At the tip of each collector arm, which holds cut stems upright, a finger folds on a 20 mm pin. Depths count from the outer face of the arm's plate:

- arm plate: 0 to 10 mm
- finger hub with two 15 mm steel bushes end to end: 10.5 to 40.5 mm
- second lug: 41 to 49 mm

A 5 mm thick keeper plate with a 22.4 mm hole lies on the outer face. It is welded to the pin and bolted to the arm. The finger swings up to 94.5° and loads the pin with 23 kN at worst.

Both bushes need grease from outside, through an M8 × 1 flush nipple. Rain, snow and bark dust get everywhere. Yearly need: 300.

The load sits on 30 mm of hub between supports 40 mm apart, centre to centre. That bends the pin with 144 Nm, or about 190 MPa with the grease bore taken off. The steel bushes also need a hard surface to run on. I therefore turn the pin from 42CrMo4, induction harden only the shank and grind it to 19.92 mm, which gives 0.08 mm of play. The head and collar stay unhardened for the keeper's weld, and are preheated to about 250 °C for it. Otherwise the weld may crack, and nothing else keeps the pin from backing out.

It reaches 50 mm deep, 1 mm past the second lug, with a taper at the tip to help it in. A 22 mm collar centres the keeper, and a 32 mm head, 6 mm high, lies over it.

The nipple screws into the head. A 7 mm bore leads down from it, and a 4 mm cross hole comes out 25.5 mm deep. That is exactly where the two bushes meet, so one outlet feeds both.

CAD program (CadQuery, mm):

```python
"""Finger pin."""

from math import radians, tan
import cadquery as cq

PIN_PLAY = 0.08
NIPPLE_D = 8
KEEPER_HEAD, KEEPER_HEAD_H, KEEPER_T = 32, 6, 5
GREASE_WAY = 7
GREASE_HOLE = 4
NIPPLE_DEPTH = 8
END_PLAY = 0.5
TIMING_PIN = 20
TIMING_T = 15
COLLECTOR_T = 10
COLLECTOR_GAP = 81
KNUCKLE_Z = 1.5


def turned(*profile):
    """A piece of revolution from (diameter, z) corners."""
    return (
        cq.Workplane("XZ")
        .polyline([(d / 2, z) for d, z in profile])
        .close()
        .revolve(360, (0, 0), (0, 1))
    )


def grease_way(d, mouth, outlet):
    """Along a pin from its nipple at z = mouth, and out to the bush."""
    end = outlet - GREASE_HOLE
    # with the drill's 118 degree point
    point = GREASE_WAY / 2 / tan(radians(59))
    bore = turned(
        (0, mouth), (NIPPLE_D, mouth), (NIPPLE_D, mouth - NIPPLE_DEPTH),
        (GREASE_WAY, mouth - NIPPLE_DEPTH), (GREASE_WAY, end), (0, end - point),
    )
    cross = cq.Workplane("XZ", origin=(0, 0, outlet)).circle(GREASE_HOLE / 2).extrude(d / 2)
    return bore.union(cross)


def keeper_pin(d, length, grease):
    """The keeper lies on z = 0; grease comes out that far below it."""
    shank = d - PIN_PLAY
    top = KEEPER_T + KEEPER_HEAD_H
    pin = turned(
        (0, -length), (shank - 3, -length), (shank, 2.5 - length),
        (shank, -1), (d - 1, -1), (d - 1, 1),
        (d + 2, 1), (d + 2, KEEPER_T),
        (KEEPER_HEAD, KEEPER_T), (KEEPER_HEAD, top - 1.5), (KEEPER_HEAD - 3, top), (0, top),
    )
    return pin.cut(grease_way(d, top, -grease))


FINGER_GRIP = COLLECTOR_GAP / 2 + COLLECTOR_T - KNUCKLE_Z
FINGER_GREASE = COLLECTOR_T + END_PLAY + TIMING_T

result = keeper_pin(TIMING_PIN, FINGER_GRIP + 1, FINGER_GREASE)
```
